Half of a greased gear case that drives a window robot's track. Datum: x=0 at the joint with the other half, this part toward −x; y, z from the robot's centre at the glass; mm.
- Worm wheel Ø36, 4 wide, centred on x=0 at (19.9,28.5). Its Ø2 pin ends at x=−4.8; its pinion ends at −2.3.
- Worm Ø8.2 and motor lie along y at x=0, z=49.4. Bearing Ø7, y=5.9–8.9. Motor Ø24.2, 18.3 over flats, y=42.6–84.6, with Ø6.2 bosses at both ends.
- The worm thrusts 26 N either way.
- Other half: 2.2 screws at (−3.2,42), (45.2,26), (80,32.8); it can have locating holes.
- Foam at z=18.5 seals a deck opening that reaches x=−5.1, y=−1.5–43.5.
- Tank wall at x=−9.5 below z=34.
- Damp; 120,000 a year.

The joint runs through the worm's axis, so each half can carry half of every seat on it and drop straight over the gears. I mould it in PA6-GF30, which stays stiff round the bearing and stands grease.

The walls are 1.6 mm and follow what is inside: shallow over the wheel, deeper over the worm, deepest over the motor. The bearing lies between two shoulders, which take the 26 N both ways. A solid block round them would be 3.5 mm thick at its front end and about 5 mm at its corners against 1.6 mm elsewhere, so it would sink or form voids and spoil the seat. I core it from outside, to 1.6 mm round the bearing's bore and a 1.6 mm rim at the joint. Inside, it is hollow from the front shoulder, itself 1.6 mm thick, to a 1.6 mm end wall. The thickest spot left, where the block meets the floor over the wheel, is under 3 mm. Half bores of 6.3 mm hold the motor's end bosses, and a blind hole in a boss holds the wheel's pin.

Worm and wheel mesh well only if the halves line up. Two 2.4 mm pegs do that, one for a round hole and one for a slot that allows for shrinkage. The screws have 2.5 mm holes and only clamp.

A flange 2 mm thick at z = 18.5 reaches out to x = −8.9. It laps the foam beyond the opening and stops short of the tank.

The model, in FreeCAD:

```python
"""Gear lid. The joint, x = 0 in the brief, is at x = 57.5 here; y and z are the same."""

import FreeCAD as App
import Part
from FreeCAD import Vector
import math

WALL, THIN, DRAFT, RIB_DRAFT = 2, 1.6, 1, 0.6
SMALL_HOLE = 2.5
SEAT_Z = 18.5
FLANGE_TOP = 20.5
AXLE_Z = 20
AXLE_Y = 30
MODULE = 0.6
PINION_TEETH = 12
GEAR_TEETH = 32
WORM_WHEEL_TEETH = 58
WORM_D = 7
LAY_ANGLE = 40
LAY_PIN = 2
LAY_PIN_LENGTH = 16
LAY_Y = AXLE_Y - MODULE * (PINION_TEETH + GEAR_TEETH) / 2 * math.cos(math.radians(LAY_ANGLE))
LAY_Z = AXLE_Z + MODULE * (PINION_TEETH + GEAR_TEETH) / 2 * math.sin(math.radians(LAY_ANGLE))
WORM_X = 57.5
WORM_Z = LAY_Z + (MODULE * WORM_WHEEL_TEETH + WORM_D) / 2
WORM_JOURNAL = (3, 9.5)
WORM_THREAD = 13
WORM_BEARING = (3, 7, 3)
BEARING_AT = 2
GEARBOX = (1, 41, 9.4, 54.2)
LID_X = 54.8
FRAME_X = 68.2
MOTOR_Y, MOTOR = 42.6, (24.2, 18.3, 42)  # size 290: diameter, flats, length
PINION_X = 55.2
FLANGE_X = (48.6, 100.8)
LID_LUGS = [(-3.2, 42), (45.2, 26), (80, 32.8)]
LID_PEGS = [(-3.2, 34.5), (72.5, 32.8)]
PEG_D = 2.4


def outline(x, y0, y1, z0, z1, r, r_low):
    """A rectangle at x, with corners of r_low at the bottom and r at the top."""
    if not r:
        return Part.makePolygon([Vector(x, y0, z0), Vector(x, y1, z0), Vector(x, y1, z1), Vector(x, y0, z1), Vector(x, y0, z0)])
    k = 1 - math.sqrt(0.5)
    a, b = Vector(x, y0 + r_low, z0), Vector(x, y1 - r_low, z0)
    c, d = Vector(x, y1, z0 + r_low), Vector(x, y1, z1 - r)
    e, f = Vector(x, y1 - r, z1), Vector(x, y0 + r, z1)
    g, h = Vector(x, y0, z1 - r), Vector(x, y0, z0 + r_low)
    curves = [
        Part.LineSegment(a, b),
        Part.Arc(b, Vector(x, y1 - k * r_low, z0 + k * r_low), c),
        Part.LineSegment(c, d),
        Part.Arc(d, Vector(x, y1 - k * r, z1 - k * r), e),
        Part.LineSegment(e, f),
        Part.Arc(f, Vector(x, y0 + k * r, z1 - k * r), g),
        Part.LineSegment(g, h),
        Part.Arc(h, Vector(x, y0 + k * r_low, z0 + k * r_low), a),
    ]
    return Part.Wire([curve.toShape() for curve in curves])


def field(y0, y1, z0, z1, x0, x1, lean, r=0, r_low=None):
    """A block from x0 to x1, its walls leaning in by the draft on the way."""
    if r_low is None:
        r_low = r
    i = abs(x1 - x0) * math.tan(math.radians(lean))
    start = outline(x0, y0, y1, z0, z1, r, r_low)
    end = outline(x1, y0 + i, y1 - i, z0 + i, z1 - i, r - i if r else 0, r_low - i)
    return Part.makeLoft([start, end], True, True)


def rod(d, spot, x0, x1, lean=0):
    """A round from x0 to x1, leaning in by the draft on the way."""
    length = abs(x1 - x0)
    base, way = Vector(x0, *spot), Vector(math.copysign(1, x1 - x0), 0, 0)
    if lean:
        return Part.makeCone(d / 2, d / 2 - length * math.tan(math.radians(lean)), length, base, way)
    return Part.makeCylinder(d / 2, length, base, way)


def bore(d, y0, y1):
    """A round on the motor's axis."""
    return Part.makeCylinder(d / 2, y1 - y0, Vector(WORM_X, y0, WORM_Z), Vector(0, 1, 0))


def lug(length, width, y, z, along):
    """A slot-shaped lug under the joint."""
    centre = Vector(WORM_X, y, z)
    a = along * ((length - width) / 2)
    tip = along * (width / 2)
    b = Vector(1, 0, 0).cross(along) * (width / 2)
    curves = [
        Part.LineSegment(centre - a - b, centre + a - b),
        Part.Arc(centre + a - b, centre + a + tip, centre + a + b),
        Part.LineSegment(centre + a + b, centre - a + b),
        Part.Arc(centre - a + b, centre - a - tip, centre - a - b),
    ]
    return Part.Face(Part.Wire([curve.toShape() for curve in curves])).extrude(Vector(-WALL, 0, 0))


LAY = (LAY_Y, LAY_Z)
WORM_START = LAY_Y - WORM_THREAD / 2 - WORM_JOURNAL[1]
BEARING_Y, LAY_PIN_END = WORM_START + BEARING_AT, FRAME_X + 0.5 - LAY_PIN_LENGTH
y0, y1, z0, z1 = GEARBOX


def motor_room(x1, grow=0):
    return field(MOTOR_Y - 0.1 - grow, MOTOR_Y + MOTOR[2] + 0.1 + grow,
                 WORM_Z - MOTOR[0] / 2 - 0.1 - grow, WORM_Z + MOTOR[0] / 2 + 0.1 + grow,
                 WORM_X, x1, RIB_DRAFT, 0.2 + grow if grow else 0)


def lid_lugs():
    front, middle, rear = LID_LUGS
    level = [(y + 0.9, z) for y, z in (front, LID_PEGS[0])] + [(middle[0] - 0.9, middle[1])]
    upright = [(y, z + 0.9) for y, z in (rear, LID_PEGS[1])]
    return [lug(7, 5.2, y, z, Vector(0, 1, 0)) for y, z in level] + [lug(7, 5.2, y, z, Vector(0, 0, 1)) for y, z in upright]


def worm_rib(x1):
    """The block that seats the worm's bearing."""
    return field(y0 - THIN, BEARING_Y + WORM_BEARING[2] + 1.2, WORM_Z - WORM_BEARING[1] / 2 - 1.4, z1 + THIN,
                 WORM_X, x1, -RIB_DRAFT)


def motor_bores():
    """The half seats for the motor's two bosses and for the worm's bearing, whose outer ring lies between two shoulders."""
    return [
        bore(WORM_BEARING[1], BEARING_Y - 0.02, BEARING_Y + WORM_BEARING[2] + 0.02),
        bore(WORM_BEARING[1] - 1.4, WORM_START - 1, WORM_START + WORM_JOURNAL[1] - 1),
        bore(6.3, GEARBOX[1] - 1, MOTOR_Y + 1),
        bore(6.3, MOTOR_Y + MOTOR[2] - 1, MOTOR_Y + MOTOR[2] + 3),
    ]


def worm_room(x1, grow=0):
    return field(y0 - grow, y1 + grow, WORM_Z - 4.8 - grow, z1 + grow, WORM_X, x1, RIB_DRAFT, 1 + grow)


worm_floor, motor_floor = WORM_X - 4.7, WORM_X - MOTOR[1] / 2
core_end = BEARING_Y + WORM_BEARING[2] + 1.2 - THIN

# what the outside tool takes off the bearing's block: a barrel round the bore, a rim at the joint and a wall to the worm stay
core = field(y0 - 6, core_end, WORM_Z - 8, WORM_Z + 8, worm_floor - THIN, LID_X - THIN, DRAFT)
core = core.fuse(field(y0 - 6, core_end, WORM_Z, WORM_Z + 8, worm_floor - THIN, WORM_X - THIN, DRAFT)).removeSplitter()
core = core.cut(bore(WORM_BEARING[1] + 2 * THIN, y0 - 7, core_end + 1))

# outside
lid = field(y0 - THIN, y1 + THIN, z0 - THIN, AXLE_Z + 12, WORM_X, LID_X - THIN, RIB_DRAFT, 9 + THIN)
bosses = [
    field(y0 - THIN, y1 + THIN, AXLE_Z + 1, z1 + THIN, WORM_X, LID_X - THIN, RIB_DRAFT, 1 + THIN),
    worm_room(worm_floor - THIN, THIN),
    motor_room(motor_floor - THIN, THIN),
    field(y0 - 8, y1 + 8, SEAT_Z, FLANGE_TOP, WORM_X, FLANGE_X[0], RIB_DRAFT),
]
bosses += lid_lugs()
bosses += [rod(PEG_D, peg, WORM_X, WORM_X + 2) for peg in LID_PEGS]
bosses += [rod(PEG_D, peg, WORM_X + 2, WORM_X + 2.6, 35) for peg in LID_PEGS]
bosses.append(rod(LAY_PIN + 3, LAY, LID_X - THIN, LAY_PIN_END - 1.4, DRAFT))
for boss in bosses:
    lid = lid.fuse(boss).removeSplitter()

# rooms for the gears, the worm and the motor
gear_room = field(y0, y1, z0, z1, WORM_X, LID_X, RIB_DRAFT, 1, 9)
rooms = [
    gear_room.cut(worm_rib(LID_X)),
    worm_room(worm_floor).cut(worm_rib(worm_floor)),
    motor_room(motor_floor),
]
for room in rooms:
    lid = lid.cut(room).removeSplitter()

# seat of the lay pin, screw holes and bores
lid = lid.fuse(rod(LAY_PIN + 3, LAY, LID_X, PINION_X - 0.15)).removeSplitter()
pockets = [
    rod(LAY_PIN + 0.04, LAY, PINION_X, LAY_PIN_END - 0.1),
    rod(LAY_PIN + 0.8, LAY, PINION_X - 0.15, PINION_X - 0.55, 45),
]
pockets += [rod(SMALL_HOLE, spot, WORM_X, WORM_X - WALL) for spot in LID_LUGS]
pockets.append(core)
pockets.append(bore(WORM_BEARING[1], y0, BEARING_Y - 0.02 - THIN))  # hollow between the end wall and the front shoulder
pockets += motor_bores()
for pocket in pockets:
    lid = lid.cut(pocket)

result = lid.removeSplitter()
Part.show(result)
```
